The spindle centres a 320 mm rotary table in its body and holds the customer's tooling. Depths are from the table's face.

- **Tooling:** Morse taper 4 centres (31.267 mm at the mouth, narrowing 0.0519 mm per mm, shank 102.5 mm), knocked out from below. Above the taper, a register 40 mm across and 10 mm deep for locating plugs.
- **Table:** 60 mm bore to 40 mm depth, ending in a flat seat with four M8 threads at 40 mm radius.
- **Body:** 60 mm cast-iron bore from 94 to 146 mm, with an oil hole at 110 mm.
- **Below:** a bronze plate across the bore's lower end, with a 28 mm hole in its middle, is screwed to the spindle and keeps the table seated. Its jack screws, at 22 mm radius, press on the spindle's end to set the play and need 0.5 mm of room.
- **Clamp shoe:** its top rises to 62.6 mm depth, 39 to 69 mm from the axis.

Side load is 2.5 kN. The table turns by hand, in coolant, with daily oil. Build rate: 300 a year.

Socket, table seat and journal must share one axis, so they are one piece, turned from 42CrMo4. It is nitrided, because centres go in and out of the socket and the journal rubs in iron, and the outside is then ground to 59.97 mm, 0.03 mm under its bores.

A 100 mm flange, 12 mm thick, bears on the table's seat. Its M8 screws go in from below. Their 8 mm heads end at 60 mm depth, so they pass 2.6 mm above the raised clamp shoe.

The taper starts under the register and is 95 mm long. Below it the bore opens to 28 mm, which clears the end of the shank and lets a bar reach it.

The journal carries 2,500 / (60 × 47) = 0.9 MPa, and a groove at 110 mm spreads the oil. The spindle ends at 145.5 mm, which leaves the jack screws their 0.5 mm. Four M6 threads there hold the plate. The last 18 mm is not nitrided, so these threads stay tough.

The part in FreeCAD (millimetres):

```python
"""Spindle, table end up. The table's face is at z = 80, so a depth in the brief is 80 - z."""

import FreeCAD as App
import Part
from FreeCAD import Vector
from math import cos, radians, sin

CLOSE = 0.03
SET_ROOM = 0.5
PITCH = {3: 0.5, 4: 0.7, 5: 0.8, 6: 1, 8: 1.25, 10: 1.5, 12: 1.75, 20: 1, 38: 1.5}
THRUST_Z = -66
SPINDLE_OIL_Z = -30
TABLE_Z = (44, 80)
REGISTER, MT4_D, MT4_TAPER, MT4_L = (40, 10), 31.267, 0.0519, 95  # Morse taper 4 socket
SPINDLE_D = 60
SPINDLE_BORE = 28
FLANGE_Z = (28, 40)
SPINDLE_END = THRUST_Z + SET_ROOM


def polar(r, angle):
    return r * cos(radians(angle)), r * sin(radians(angle))


def circle(r, count, start=0):
    return [polar(r, start + 360 * k / count) for k in range(count)]


SPINDLE_SCREWS = circle(40, 4, 45)
PLATE_SCREWS = circle(22, 4, 45)


def core(d, depth):
    """Diameter and depth of the hole under a thread."""
    return round(d - PITCH[d], 1), depth + 3 * PITCH[d]


def half_section(points):
    """Half section of a turned piece, through (diameter, z) or (diameter, z, chamfer)."""
    corners = [Vector(p[0] / 2, 0, p[1]) for p in points]
    outline = []
    for i, (corner, point) in enumerate(zip(corners, points)):
        if len(point) > 2:
            before, after = corners[i - 1], corners[(i + 1) % len(corners)]
            outline.append(corner + (before - corner).normalize() * point[2])
            outline.append(corner + (after - corner).normalize() * point[2])
        else:
            outline.append(corner)
    return Part.Face(Part.makePolygon(outline + outline[:1]))


def turn(points):
    return half_section(points).revolve(Vector(0, 0, 0), Vector(0, 0, 1), 360)


def groove(d, z, width=3, depth=1):
    """Four points of a half section, in a journal of diameter d."""
    return (d, z - width / 2), (d - 2 * depth, z - width / 2), (d - 2 * depth, z + width / 2), (d, z + width / 2)


def drill(places, z, d, depth):
    """Cutters for holes that go up from the face at height z."""
    return [Part.makeCylinder(d / 2, depth + 1, Vector(x, y, z - 1)) for x, y in places]


top, mouth, end, d = TABLE_Z[1], TABLE_Z[1] - REGISTER[1], SPINDLE_END, SPINDLE_D - CLOSE
spindle = turn([
    (SPINDLE_BORE, end, 0.5), (d, end, 1), *groove(d, SPINDLE_OIL_Z),
    (d, FLANGE_Z[0]), (100, FLANGE_Z[0], 0.5), (100, FLANGE_Z[1], 0.5), (d, FLANGE_Z[1]), (d, top, 0.5),
    (REGISTER[0], top, 0.5), (REGISTER[0], mouth), (MT4_D, mouth),
    (MT4_D - MT4_TAPER * MT4_L, mouth - MT4_L), (SPINDLE_BORE, mouth - MT4_L),
])

# flange
for hole in drill(SPINDLE_SCREWS, FLANGE_Z[0], 9, 13):
    spindle = spindle.cut(hole)

# plate
for hole in drill(PLATE_SCREWS, end, 6, 14) + drill(PLATE_SCREWS, end, *core(6, 14)):
    spindle = spindle.cut(hole)

result = spindle
Part.show(result)
```
